A drone's body is two thin plastic half shells that meet at a level seam. We need the piece that ties them together inside, at the tail, and backs up everything mounted there.

The shell's rim is a half round of 50 mm outside radius, swept about a circle of 142 mm radius in the seam plane; the wall is 2 mm. Positions are degrees round from the tail's centre line (anticlockwise from above), then degrees up the rim from the seam:
- latch screws, 2.9 mm tapping: ±3.8, 38
- stop screws, the same: ±9, 43
- 12 mm push buttons: ±8.5, 13
- 8 mm lamp: 0, -12
- 8 mm charge socket: +8.5, -12

Buttons, lamp and socket have flat nuts inside. The screws are 13 mm long, and their heads sit 1.2 mm (latch) and 3 mm (stops) off the shell. Allow 100 N of latch pull. Rain may get in. Forty a year.

The shell wall is too thin to hold a tapping screw and too curved for a flat nut, so this piece has to supply both depth and flats. It is a curved strip 1.8 mm thick that follows the shell's inside with 0.15 mm left for glue. It runs from 24 degrees below the seam to 52 above, which covers every fitting and gives about 20 mm of bond on the lower half.

Each screw gets a 7.6 mm boss with a 2.3 mm pilot, ending 12 mm under the shell's outer face. The latch screws then hold over more than 9 mm and the stop screws over nearly 8 mm, points included, which is ample for 100 N. Each panel fitting gets a flat seat 6 mm under the outer face, 6 mm wider than its thread, with 0.6 mm of play in the hole.

Bosses that point in eight directions would need a mould full of slides. Printed in PA12 powder, they cost nothing extra at forty a year, and the nylon takes tapping screws well.

The model, in FreeCAD:

```python
"""Tail lap."""

import math
import FreeCAD as App
import Part
from FreeCAD import Vector


def sin(a):
    return math.sin(math.radians(a))


def cos(a):
    return math.cos(math.radians(a))


BOND = 0.15  # glue line
TAIL = 90
SAUCER_R, RIM_R, SHELL = 192, 50, 2
BELLY_R = SAUCER_R - RIM_R
LAP_T, LAP_SPAN, LAP_RISE, LAP_TALL, LAP_SEAT = 1.8, 24, 24, 52, 6  # strips bonded across the seam
LATCH_SCREWS = [(TAIL - 3.8, 38), (TAIL + 3.8, 38)]
STOP_SCREWS = [(TAIL - 9, 43), (TAIL + 9, 43)]
BUTTONS, BUTTON_D = [(TAIL - 8.5, 13), (TAIL + 8.5, 13)], 12
LAMP, LAMP_D = (TAIL, -12), 8
CHARGE_SOCKET = (TAIL + 8.5, -12)  # in a hole of the lamp's size


def on_rim(bearing, rise):
    """On the shell's rim, with z along its outward normal; the origin is the middle of the seam."""
    x, z = rim_point(rise, 0)
    turn = App.Rotation(Vector(0, 0, 1), bearing)
    tilt = App.Rotation(Vector(0, 1, 0), 90 - rise)
    return App.Placement(turn.multVec(Vector(x, 0, z)), turn * tilt)


def rim_point(rise, out):
    return BELLY_R + (RIM_R + out) * cos(rise), (RIM_R + out) * sin(rise)


def band(point, low, high, inner, outer, bearing):
    """A curved strip's section between two height angles, in the upright plane at that bearing."""
    def at(a, out):
        x, z = point(a, out)
        return Vector(x * cos(bearing), x * sin(bearing), z)

    middle = (low + high) / 2
    return Part.Face(Part.Wire([
        Part.Arc(at(low, inner), at(middle, inner), at(high, inner)).toShape(),
        Part.LineSegment(at(high, inner), at(high, outer)).toShape(),
        Part.Arc(at(high, outer), at(middle, outer), at(low, outer)).toShape(),
        Part.LineSegment(at(low, outer), at(low, inner)).toShape(),
    ]))


def pegs(spots, top, depth):
    """Cylinders at (place, diameter), from top down along each place's z."""
    return [Part.makeCylinder(d / 2, depth, Vector(0, 0, top - depth)).transformed(place.toMatrix())
            for place, d in spots]


bearing = TAIL
high = LAP_TALL
screws = LATCH_SCREWS + STOP_SCREWS
fittings = [(at, BUTTON_D) for at in BUTTONS] + [(at, LAMP_D) for at in (LAMP, CHARGE_SOCKET)]

under = -SHELL - BOND
section = band(rim_point, -LAP_RISE, high, under - LAP_T, under, bearing - LAP_SPAN / 2)
part = section.revolve(Vector(0, 0, 0), Vector(0, 0, 1), LAP_SPAN)
bosses = pegs([(on_rim(*at), 7.6) for at in screws], under - 1, 9) + pegs([(on_rim(*at), d + 6) for at, d in fittings], under - 1.2, LAP_SEAT + under - 1.2)
holes = pegs([(on_rim(*at), 2.3) for at in screws] + [(on_rim(*at), d + 0.6) for at, d in fittings], 0, 14)

result = part.fuse(bosses).cut(holes)
Part.show(result)
```
